On each arm of a drone a cast housing with a motor controller sits against a 40 mm round tube. This part goes on the tube's other side, holds the housing there and shuts its open face against rain. Distances run along the tube from the rotor's axis, and sideways from the tube's. The housing reaches from 80 to 275 mm and is 76 mm wide, with its two far corners cut off by 17 mm; it stops 0.25 mm short of the tube's middle plane. Its M4 threaded lugs are at 105 and 235 mm, 42 mm to each side. The tube has a 4.1 mm hole at 178 mm, facing this part, for locating it. Housing and contents weigh about 0.6 kg and shake with the rotor; 160 are needed a year.

The job is half clamp, half lid, so the part is a half-barrel round the tube with a flat flange on each side. The barrel is 3 mm thick and bored to the tube's 40 mm. The flanges are 2.5 mm and follow the housing's outline, cut corners included.

Like the housing, it stops 0.25 mm short of the middle plane. The 0.5 mm gap lets the four M4 screws pinch the tube before the halves meet. The screws pass through round pads, 3 mm thick.

Left bare, that gap would stay open round the rim between the screws, and the rotor's wash would drive rain through it. A self-adhesive strip of soft closed-cell foam, 3 mm wide and 1 mm thick, therefore runs along the flange's edge, inside the screws, and the gap squeezes it by half. On the front arms this part lies on top, and the strip runs right up to the tube at both ends; the housing below has a drain hole of its own. On the rear arms this part lies underneath, so there 10 mm on each side of the tube is left free at the rotor's end, and water can still leave.

Friction alone might let the housing creep round the tube. A moulded peg of 3.95 mm therefore stands in the tube's hole and fixes both place and angle.

Glass-filled nylon keeps the clamp stiff. At 160 a year a simple mould is worth having: everything draws one way, the edges have 1.5° of draft, and a 1.5 mm round joins flange and barrel.

CAD program (CadQuery, mm):

```python
"""ESC cover."""

import math
import cadquery as cq

SIDES = (-1, 1)
CLEAR = {3: 3.4, 4: 4.5, 5: 5.5, 8: 8.5}  # clearance holes
DRAFT = 1.0
ROOT_R = 1.5
SPLIT = 0.25  # each half of a clamp stands this far off its middle
DOWEL_D = 4
ARM_D = 40
ESC_FROM = -275
ESC_TO = -80
ESC_W = 76
ESC_CORNER = 17
ESC_WALL = 2
ESC_DRAFT = 1.5
ESC_LUGS = [(x, j * 42) for x in (-235, -105) for j in SIDES]
ESC_X = -178


def tan(degrees):
    return math.tan(math.radians(degrees))


def drafted_peg(at, along, d, length):
    """A round boss that starts at a point and narrows on its way."""
    return cq.Workplane(
        obj=cq.Solid.makeCone(d / 2, d / 2 - length * tan(DRAFT), length, cq.Vector(*at), cq.Vector(*along))
    )


ESC_L = ESC_TO - ESC_FROM
LUG_D = 9
EAR_T = 3


def esc_plan(z, inset):
    x0, x1, y, corner = ESC_FROM + inset, ESC_TO - inset, ESC_W / 2 - inset, ESC_CORNER - 0.6 * inset
    half = [(x1, y), (x0 + corner, y), (x0, y - corner)]
    points = [*half, *[(a, -b) for a, b in reversed(half)]]
    return (
        cq.Sketch()
        .polygon([*points, points[0]])
        .vertices("not >X")
        .fillet(6 - inset)
        .reset()
        .vertices(">X")
        .fillet(9 - inset)
        .reset()
        .moved(cq.Location(cq.Vector(0, 0, z)))
    )


flange = -SPLIT - ESC_WALL - 0.5

cover = cq.Workplane("YZ", origin=(ESC_FROM, 0, 0)).circle(ARM_D / 2 + ESC_WALL + 1).extrude(ESC_L)

# a foam strip 3 x 1 along its edge shuts the gap to the housing
cover = cover.union(
    cq.Workplane(origin=(ESC_FROM, 0, flange)).box(
        ESC_L, 2 * ESC_W, -SPLIT - flange, centered=(False, True, False)
    )
)
cover = cover.edges(
    cq.selectors.BoxSelector(
        (ESC_FROM - 1, -ARM_D, flange - 0.1), (ESC_TO + 1, ARM_D, flange + 0.1), boundingbox=True
    )
).fillet(ROOT_R)

envelope = (
    cq.Workplane()
    .placeSketch(esc_plan(-SPLIT, 0), esc_plan(-ARM_D, ARM_D * tan(ESC_DRAFT)))
    .loft(ruled=True)
)
cover = cover.intersect(envelope)

for x, y in ESC_LUGS:
    cover = cover.union(drafted_peg((x, y, -SPLIT), (0, 0, -1), LUG_D + 3, EAR_T))
cover = cover.cut(
    cq.Workplane(origin=(0, 0, -SPLIT)).pushPoints(ESC_LUGS).circle(CLEAR[4] / 2).extrude(-EAR_T)
)

cover = cover.cut(cq.Workplane("YZ", origin=(ESC_FROM - 1, 0, 0)).circle(ARM_D / 2).extrude(ESC_L + 2))

# it clocks the housing on the tube
cover = cover.union(drafted_peg((ESC_X, 0, -ARM_D / 2 - 1), (0, 0, 1), DOWEL_D - 0.05, 4))

result = cover
```
